The insulating body of an IEC 60320 C19 outlet, 16 A, for a power strip. Datum: centre of its front face; x along the strip.

- Plug: its shroud enters a groove, 34.6 x 27 mm outside, round a boss of 28 x 20 mm, 20 mm deep. Pins 6 x 2 mm at (±6.5, -4) and (0, 4).
- Contacts, loaded from behind, stand 21.5 mm behind the face. Each is a channel 5.6 mm wide and 4.5 mm high, folded 5.8 mm to one side of its pin, with leaves 16.9 mm high. The plug pulls each forward with up to 20 N.
- A back is clipped on behind. Its two catching edges are 12 mm long, 13.1 mm either side of the centre and 30.3 mm behind the face.
- Mounts from the front in a 2 mm plate with an opening of 37.9 x 30.3 mm; 60 N each way.
- Slots under 3 mm wide; a wall between all poles.
- 40,000 a year.

It holds warm live metal, so I mould it in PC V0, with 1.5 mm walls.

The boss is hollow, with partitions of 1.2 mm between the poles and slots 2.5 mm wide. Two ribs guide each contact's channel. A third hangs from the roof to 0.2 mm above the fold and takes the plug's pull. Draft thins it from 1.5 to 1.2 mm there: 20 N / (1.2 x 0.8) = 21 MPa. Below the boss a small fin lengthens the surface path to earth.

A flange of 43 x 35.6 mm takes the push. Against the pull, a slit in each end wall frees a tongue, 8 mm wide and 13 mm long, with a 0.8 mm barb. It bends 0.65 mm on entry, a strain of about 1.1%.

Two hooks, 11 mm long, hold the back; draft and lead-in cut their barbs from 1.1 to 0.86 mm. Windows in the groove's floor let the mould form those barbs directly, so only the two end tongues need slides.

The part in CadQuery (millimetres):

```python
"""C19 body."""

import math

import cadquery as cq

WALL, DRAFT, ROOT_R = 1.5, 0.6, 0.5
SEAM = 0.5
PLATE_T = 2
C19_BOSS, C19_GROOVE = (28, 20, 3.5), (34.6, 27, 4)
C19_DEEP, C19_PROUD = 20, 2
C19_POLES = [(6.5, -4), (-6.5, -4), (0, 4)]  # line, neutral, earth
C19_SLOTS = [(6.7, 2.5), (6.7, 2.5), (7.4, 2.5)]
C19_FLANGE = (43, 35.6, 2.5)
SNAP_W, SNAP_L, SNAP_SLIT, SNAP_BARB = 8, 13, 1.2, 0.8
PARTITION = 1.2  # between the poles
CHAMBER_WALL, WINDOW_W = 1.4, 1.5  # wall of the boss; windows over the barbs
HOOK_W, HOOK_L, HOOK_BARB, HOOK_NOSE = 9, 9, 1.1, 2  # hooks that hold the back
BACK_PLAY = 0.2
C19_CONTACT = (0.8, 5.6, 0.6, [(2.4, 6), (0.7, 14.1), (2.15, 16.7)])
CHANNEL_H = 4.5


def drafted(sketch, z0, z1, angle=DRAFT):
    """Extrudes a sketch from z0 to z1, narrowing on the way so that it leaves the mould."""
    return cq.Workplane("XY", origin=(0, 0, z0)).placeSketch(sketch).extrude(z1 - z0, taper=angle)


def outline(x, y, radius, grow=0):
    """A rounded rectangle."""
    return cq.Sketch().rect(x + 2 * grow, y + 2 * grow).vertices().fillet(radius + grow)


def pair(x, y, apart):
    """Two rectangles, either side of the x axis."""
    return cq.Sketch().push([(0, -apart / 2), (0, apart / 2)]).rect(x, y)


def block(x0, x1, y0, y1):
    """A rectangle between two corners."""
    return cq.Sketch().push([((x0 + x1) / 2, (y0 + y1) / 2)]).rect(x1 - x0, y1 - y0).reset()


def bay(x0, x1, y0, y1, r0, r1):
    """A rectangle with its two +y corners rounded."""
    shape = block(x0, x1, y0, y1).vertices("<X and >Y").fillet(r0).reset()
    return shape.vertices(">X and >Y").fillet(r1).reset()


def hook_y(groove, deep):
    """The inside of an outlet's wall where its hooks begin."""
    return groove[1] / 2 - (deep + WALL) * math.tan(math.radians(DRAFT))


def hook_windows(groove, deep):
    """Windows in the groove's floor, through which the mould forms the barbs."""
    reach = drafted(outline(*groove), 0, -deep - WALL - HOOK_L)
    windows = pair(HOOK_W + 2 * BACK_PLAY, 2 * WINDOW_W, 2 * hook_y(groove, deep))
    return reach.intersect(drafted(windows, -deep, -deep - WALL - HOOK_L))


def make_chamber(boss, back, middle, rib, near, far):
    """The hollow for one contact, on the +y side of the partition and up to the boss's +x wall.

    A rib at x = rib comes from both sides and leaves a channel from near to far; a middle chamber takes the whole length.
    """
    end, top, radius = boss[0] / 2 - CHAMBER_WALL, boss[1] / 2 - CHAMBER_WALL, boss[2] - CHAMBER_WALL
    floor = PARTITION / 2
    start, start_r = (-end, radius) if middle else (floor, ROOT_R)
    left, right = rib - PARTITION / 2, rib + PARTITION / 2

    # the rib's low end is shorter than ROOT_R, so the rounds beside it run into its corners
    toe = ROOT_R * (1 + math.sqrt(2)) - math.sqrt(ROOT_R**2 - (floor + ROOT_R - near) ** 2)
    rise = 1.4
    low_left = [(start, floor), (left + toe, floor), (left + toe - rise, floor + rise), (start, floor + rise)]
    low_right = [(right - toe, floor), (end, floor), (end, floor + rise), (right - toe + rise, floor + rise)]
    bays = [cq.Sketch().polygon(p + p[:1]).vertices("<Y").fillet(ROOT_R).reset() for p in (low_left, low_right)]

    y0 = near + 0.3
    bays.append(bay(start, left, y0, top, start_r, ROOT_R))
    corner_x, corner_y = end - radius, top - radius
    if right < corner_x:
        bays.append(bay(right, end, y0, top, ROOT_R, radius))
    else:  # the rib stands in the round corner of the boss
        dx = right + ROOT_R - corner_x
        dy = math.sqrt((radius - ROOT_R) ** 2 - dx**2)
        scale = radius / (radius - ROOT_R)
        wire = (
            cq.Workplane("XY")
            .moveTo(right, y0)
            .lineTo(right, corner_y + dy)
            .tangentArcPoint((corner_x + dx * scale, corner_y + dy * scale), relative=False)
            .tangentArcPoint((end, corner_y), relative=False)
            .lineTo(end, y0)
            .close()
            .val()
        )
        bays.append(cq.Sketch().face(wire))

    chamber = drafted(block((start + left) / 2, (right + end) / 2, near, far), -back, -WALL)
    for shape in bays:
        chamber = chamber.union(drafted(shape, -back, -WALL))
    return chamber.faces(">Z").edges().fillet(ROOT_R / 2)


def make_socket(boss, groove, deep, poles, slots, chambers, stops):
    """A groove for the plug's shroud round a hollow boss, with one chamber for each contact and two hooks for the back.

    stops are x, y, length, width; a stop hangs from the roof and ends just above a contact's channel.
    """
    back, hook = deep + WALL, hook_y(groove, deep)
    socket = (
        drafted(outline(*groove, grow=WALL), 0, -back)
        .cut(drafted(outline(*groove), 0, -deep))
        .union(drafted(outline(*boss), -deep, 0).faces(">Z").edges().fillet(ROOT_R))
    )
    for chamber in chambers:
        socket = socket.cut(chamber)
    for x, y, length, width in stops:
        stop = drafted(outline(length, width, ROOT_R / 2), -WALL, CHANNEL_H + BACK_PLAY - back)
        socket = socket.union(stop.translate((x, y, 0)))
    for (x, y), slot in zip(poles, slots):
        socket = socket.cut(drafted(cq.Sketch().rect(*slot), 0, -WALL, angle=4).translate((x, y, 0)))
    hooks = pair(HOOK_W, WALL + HOOK_BARB, 2 * hook + WALL - HOOK_BARB)
    socket = socket.union(drafted(hooks, -back, -back - HOOK_L - HOOK_NOSE))
    socket = socket.cut(hook_windows(groove, deep))
    # lead-in of both barbs
    half, tip = hook + BACK_PLAY, -back - HOOK_L - HOOK_NOSE
    inset = HOOK_NOSE / math.tan(math.radians(60))
    lead_in = (
        cq.Workplane("YZ")
        .polyline([(-half, tip), (half, tip), (half - inset, tip + HOOK_NOSE), (inset - half, tip + HOOK_NOSE)])
        .close()
        .extrude(HOOK_W, both=True)
    )
    return socket.cut(lead_in)


def fold_side(x):
    """The side of a C19 pole on which its contact is folded."""
    return 1 if x > 0 else -1


def make_c19_socket(boss=C19_BOSS, groove=C19_GROOVE):
    """Two ribs guide each contact's channel, and a third takes the plug's pull on it."""
    length = boss[0]
    strip, leaf, neck, ((wall, _), *_) = C19_CONTACT
    room, fold = wall + strip / 2 + BACK_PLAY, leaf / 2 + neck
    chambers, stops = [], []
    for x, y in C19_POLES:
        side, row = fold_side(x), fold_side(y)
        rib = abs(x) + fold + BACK_PLAY
        chamber = make_chamber(boss, C19_DEEP + WALL, x == 0, rib, abs(y) - room, abs(y) + room)
        if side < 0:
            chamber = chamber.mirror("YZ")
        if row < 0:
            chamber = chamber.mirror("XZ")
        chambers.append(chamber)
        near, far = abs(x) + fold + 2 * BACK_PLAY, (length - CHAMBER_WALL) / 2
        stops.append((side * (near + far) / 2, y, far - near, WALL))
    socket = make_socket(boss, groove, C19_DEEP, C19_POLES, C19_SLOTS, chambers, stops)
    # reaches between the back's ribs, and lengthens the creepage to earth
    tongue = cq.Workplane("XY").box(length, PARTITION, WALL, centered=(True, True, False))
    return socket.union(tongue.translate((0, 0, -C19_DEEP - 2 * WALL)))


wall = C19_GROOVE[0] / 2 + WALL
catch = C19_PROUD + PLATE_T + BACK_PLAY

body = cq.Workplane("XY").placeSketch(outline(*C19_FLANGE)).extrude(-C19_PROUD).faces(">Z").edges().fillet(0.8)
body = body.cut(cq.Workplane("XY").placeSketch(outline(*C19_GROOVE, grow=WALL / 3)).extrude(-C19_PROUD))
body = body.union(make_c19_socket())

rim = body.faces(">Z").faces(cq.selectors.AreaNthSelector(-1)).val()
body = body.newObject(rim.innerWires()[0].Edges()).chamfer(SEAM)

# a slit frees a snap tongue in each end wall
inner, outer = SNAP_W / 2, SNAP_W / 2 + SNAP_SLIT
high, low = -C19_PROUD, -C19_PROUD - SNAP_SLIT - SNAP_L
slit = (
    cq.Workplane("YZ")
    .polyline(
        [
            (-outer, low),
            (-outer, high),
            (outer, high),
            (outer, low),
            (inner, low),
            (inner, high - SNAP_SLIT),
            (-inner, high - SNAP_SLIT),
            (-inner, low),
        ]
    )
    .close()
    .extrude(2 * WALL, both=True)
)
body = body.cut(slit.translate((-wall, 0, 0))).cut(slit.translate((wall, 0, 0)))

barb = (
    cq.Workplane("XZ")
    .polyline(
        [
            (wall - 0.5, -catch - 5),
            (wall + SNAP_BARB, -catch - 0.5),
            (wall + SNAP_BARB, -catch),
            (wall - 0.5, -catch),
        ]
    )
    .close()
    .extrude(SNAP_W / 2, both=True)
)
body = body.union(barb).union(barb.mirror("YZ"))

result = body
```
